On the back of the wearer's hand, this piece ties the hand to a recording arm. Take the hand end of the wrist as datum and measure down the hand.

Two posts with M3 threads hold it at 13 mm, 24 mm apart. A 38 mm palm strap is held by two 4 mm rivets at 36 mm, also 24 mm apart, and can pull with 100 N square to the hand. A 16 × 14 mm tilt sensor is glued on at 66 mm. Above the datum, the back of the wrist lies about 7 mm lower than the hand and slopes at 25° to it, and the piece should rest there too. Soft pads 4 mm thick go between it and the skin. Keep within 90 mm down the hand and 50 mm across. Five a year.

Between the strap and the posts, 100 N acts on a 23 mm lever and bends the plate with 2.3 N m. At the post holes 35 mm of the 42 mm width is left, so at 2 mm thickness the modulus is 23.5 mm³ and the stress about 98 MPa. That is roughly half the yield of 5052-H32, an alloy that also takes tight bends without cracking.

It is laser-cut flat, with 3.4 mm holes for the posts and 4.2 mm for the rivets, then bent twice on the brake. The first bend, 32°, steps the heel down by 7 mm. The second, 57° the other way, lays the tip along the wrist at 25°. Both have a 3 mm inside radius.

The blank narrows from 42 mm at the hand to 20 mm at the tip, where it rests on the narrower wrist. It reaches 84 mm down the hand and ends in 14 mm corners. Edges are deburred and the plate is anodised black.

The model, in FreeCAD:

```python
"""Hand plate."""

import math

import FreeCAD as App
import Part
from FreeCAD import Vector

ROW = 12
M3_CLEAR = 3.4
HAND_BEND = 25
HAND_POST_AT = 13
PLATE_T, PLATE_W, PLATE_END = 2, 42, 84
PLATE_HEEL, PLATE_HEEL_TURN, PLATE_TIP, PLATE_R = 13, 32, 12, 4  # the plate's upper end steps in, and its tip lies flat along the wrist
PALM_AT = 36
RIVET_HOLE = 4.2
K = 0.43  # places the neutral layer


def toward(start, length, heading):
    return start[0] + length * math.cos(math.radians(heading)), start[1] + length * math.sin(math.radians(heading))


def shift(y, z=0):
    return App.Placement(Vector(0, y, z), App.Rotation())


def turned(radius, angle):
    """The step along a bend about an axis along X."""
    centre = shift(0, math.copysign(radius, angle))
    return centre * App.Placement(Vector(), App.Rotation(Vector(1, 0, 0), angle)) * centre.inverse()


HEEL = toward((0, 0), -PLATE_HEEL, PLATE_HEEL_TURN)
TIP = toward(HEEL, -PLATE_TIP, -HAND_BEND)

turns = [HAND_BEND + PLATE_HEEL_TURN, -PLATE_HEEL_TURN]
setback = [PLATE_R * math.tan(math.radians(abs(turn) / 2)) for turn in turns]
arcs = [math.radians(abs(turn)) * (PLATE_R + (K - 0.5) * PLATE_T) for turn in turns]
runs = [  # length, angle
    (PLATE_TIP - setback[0], 0),
    (arcs[0], turns[0]),
    (PLATE_HEEL - setback[0] - setback[1], 0),
    (arcs[1], turns[1]),
    (PLATE_END - setback[1], 0),
]
length = sum(run[0] for run in runs)


def hand_plate_blank():
    half = PLATE_W / 2
    corners = [(10, 0), (half, 36), (half, length), (-half, length), (-half, 36), (-10, 0)]
    points = [Vector(x, y, -PLATE_T / 2) for x, y in corners]
    plate = Part.Face(Part.makePolygon(points + points[:1])).extrude(Vector(0, 0, PLATE_T))
    for y, radius in ((0, 6), (36, 10), (length, 14)):
        edges = [e for e in plate.Edges if e.BoundBox.ZLength > PLATE_T / 2 and abs(e.CenterOfMass.y - y) < 1e-3]
        plate = plate.makeFillet(radius, edges)
    holes = []
    for at, diameter in ((HAND_POST_AT, M3_CLEAR), (PALM_AT, RIVET_HOLE)):
        for row in (-ROW, ROW):
            holes.append(Part.makeCylinder(diameter / 2, PLATE_T + 2, Vector(row, length - PLATE_END + at, -PLATE_T / 2 - 1)))
    return plate.cut(holes)


def section(place, s):
    """The sheet's cross-section at station s, where its sides slant."""
    x, z = 10 + (PLATE_W / 2 - 10) * s / 36, PLATE_T / 2
    points = [place.multVec(Vector(*p)) for p in ((-x, 0, -z), (x, 0, -z), (x, 0, z), (-x, 0, z))]
    return Part.makePolygon(points + points[:1])


def bend(blank):
    """The blank, bent up."""
    solids, start = [], 0
    place = App.Placement(Vector(0, *TIP), App.Rotation(Vector(1, 0, 0), -HAND_BEND))
    for run, angle in runs:
        if angle:
            count = 4 + round(run / 6)
            sections = [section(place * turned(PLATE_R, angle * n / count), start + run * n / count) for n in range(count + 1)]
            solids.append(Part.makeLoft(sections, True, False))
            place = place * turned(PLATE_R, angle)
        else:
            strip = Part.makeBox(PLATE_W + 2, run, PLATE_T + 2, Vector(-PLATE_W / 2 - 1, start, -PLATE_T / 2 - 1))
            flat = blank.common(strip).Solids[0]
            solids.append(flat.transformed((place * shift(-start)).toMatrix()))
            place = place * shift(run)
        start += run
    return solids[0].fuse(solids[1:], 1e-3)


result = bend(hand_plate_blank())
Part.show(result)
```
